- This rod works the two fingers of an underwater jaw: it slides 22 mm forward to open them and pulls with 600 N to grip. The sea adds 85 N inward.
- Datum: the centre of the 3.5 mm cross pin that it carries, jaw shut; distances run rearward.
- The rod's front end works inside a slit 2.2 mm wide in one finger.
- Seal for a 6 mm rod: from 9.0 to 11.7 mm. Guide bush, 6 mm: from 13 to 18 mm.
- A turning nut, M4 × 0.7, which cannot move along: thread from 42.8 to 48.0 mm.
- A fixed floor at 69 mm stops the rod when the jaw is shut.
- The rod must not turn, and is fitted from the front, through the seal.
- Sea water ahead of the seal, grease behind it.
- 300 a year.

Rust would cut the seal, so the rod is turned from 316 and ground where the seal runs. The 6 mm part reaches from 8.7 to 39 mm, so the seal stays on a full round over the whole stroke. A 2.5 mm cone down to the thread leads it in without cutting the lip.

The M4 thread runs from 42.7 mm to the end at 69 mm. Fully open, 3.7 of the nut's 5.2 mm stay engaged, as the chamfer takes the thread's last 0.5 mm. Its stress is 600 / 8.8 = 68 MPa.

The front is milled to a tongue 2 mm thick with an 8.5 mm round eye. It fits the slit, which also keeps the rod from turning. Beside the pin hole the pull and the sea give 685 / (4.97 × 2) = 69 MPa. The end's 3 mm face meets the floor at 685 / 7.1 = 97 MPa.

The model, in CadQuery:

```python
"""Push rod. The origin is the cross pin's centre; z points forward, so the brief's rearward distances are negative here."""

import cadquery as cq

ROD_D = 6
ROD_M = 4
ROD_THREAD = (-69, -42.7)
ROD_CONE = (-41.5, -39)
ROD_EYE, ROD_NECK, ROD_FLAT = 8.5, (-5, -1.5), (2, 8.7)
ROD_CHAMFER = 0.5
# The turned section's corners as (radius, z)
PUSH_ROD = [
    (0, ROD_THREAD[0]),
    (ROD_M / 2 - ROD_CHAMFER, ROD_THREAD[0]),
    (ROD_M / 2, ROD_THREAD[0] + ROD_CHAMFER),
    (ROD_M / 2, ROD_CONE[0]),
    (ROD_D / 2, ROD_CONE[1]),
    (ROD_D / 2, ROD_NECK[0]),
    ((ROD_EYE + 0.3) / 2, ROD_NECK[1]),
    ((ROD_EYE + 0.3) / 2, ROD_EYE / 2 + 0.1),
    (0, ROD_EYE / 2 + 0.1),
]
CROSS_D = 3.5

rod = cq.Workplane("XZ").polyline(PUSH_ROD).close().revolve(360, (0, 0), (0, 1))

# Flats on both sides of the eye
flats = (
    cq.Workplane("XY", origin=(0, 0, -ROD_FLAT[1]))
    .rarray(1, ROD_FLAT[0] + ROD_D, 1, 2)
    .rect(2 * ROD_D, ROD_D)
    .extrude(2 * ROD_FLAT[1])
)

# Rounded end of the eye
eye_end = (
    cq.Workplane("XZ")
    .moveTo(-ROD_EYE, 0)
    .lineTo(-ROD_EYE / 2, 0)
    .threePointArc((0, ROD_EYE / 2), (ROD_EYE / 2, 0))
    .lineTo(ROD_EYE, 0)
    .lineTo(ROD_EYE, ROD_EYE)
    .lineTo(-ROD_EYE, ROD_EYE)
    .close()
    .extrude(ROD_D, both=True)
)

# Cross pin hole
pin_hole = cq.Workplane("XZ").circle(CROSS_D / 2 + 0.015).extrude(ROD_D, both=True)

result = rod.cut(flats).cut(eye_end).cut(pin_hole)
```
